In every terminal, a metal link joins a factory wire to a wire from the site. It lies in a plastic pocket 38.5 long and 12.6 wide. A bridge 6 mm long crosses over the pocket's middle, 4.3 above its floor. Measure from that middle.

Each wire ends in a ring lug, 9.2 across and 0.8 thick, under an M4 × 6 screw with a captive washer 10.5 across. The screws stand at ±12.25, and the floor is open below them. A 2 mm test plug must find a hole in the link while both wires are on.

The circuit carries 6 A for 60 ms at 125 V DC, behind a 15 A fuse, through wires of 2.1 mm². Sites may undo the screws many times. It's dry indoors, 5 to 40 °C. There are 24 in a cabinet, or 3,600 a year.

The screws decide the thickness. Under a 0.8 mm lug an M4 × 6 screw reaches 5.2 mm down, so it fills a 4 mm link's whole thread, nearly six turns. It also slides under the bridge with 0.3 mm to spare.

Brass C260 conducts well and holds a thread that is often undone. At a screw hole, the narrowest place, (10.5 − 4) × 4 = 26 mm² are left, twelve times the wire's section, so current doesn't limit the size.

The link is 38 long and 10.5 wide, as wide as the washers. Only its middle 7 mm widens to 12.1 and centres it in the pocket with 0.5 mm of play. The test hole, 2.2 mm across, is 6 mm from the middle, where a washer's rim leaves 2.1 mm free.

The outline is laser-cut from sheet, then the holes are drilled and tapped in a jig. Nickel keeps the contact faces from tarnishing.

CAD program (build123d, mm):

```python
"""Terminal link."""

from build123d import *

ROOT_RADIUS = 0.6
POLE_PITCH = 15.7
BARRIER = 2.5
LINK, LINK_SCREWS, TEST_SOCKET, TEST_SOCKET_AT = (38, 10.5, 4), 24.5, 2.2, 6
LINK_PLAY = 0.5
LINK_LUGS = (7, POLE_PITCH - BARRIER - ROOT_RADIUS - LINK_PLAY)  # locate the link between the barriers


def pair(centres, spacing):
    """Two places side by side about each centre."""
    return [(u + side * spacing / 2, v) for u, v in centres for side in (-1, 1)]


def plate(size, thickness, corner, holes=(), hole=0):
    with BuildPart() as flat:
        with BuildSketch():
            RectangleRounded(*size, corner)
            if holes:
                with Locations(*holes):
                    Circle(hole / 2, mode=Mode.SUBTRACT)
        extrude(amount=thickness)
    return flat.part


with BuildPart() as link:
    add(plate(LINK[:2], LINK[2], 1, pair([(0, 0)], LINK_SCREWS), 4))  # tapped M4
    add(plate(LINK_LUGS, LINK[2], 0.5))
    with Locations((TEST_SOCKET_AT, 0)):
        Hole(TEST_SOCKET / 2)

result = link.part
```
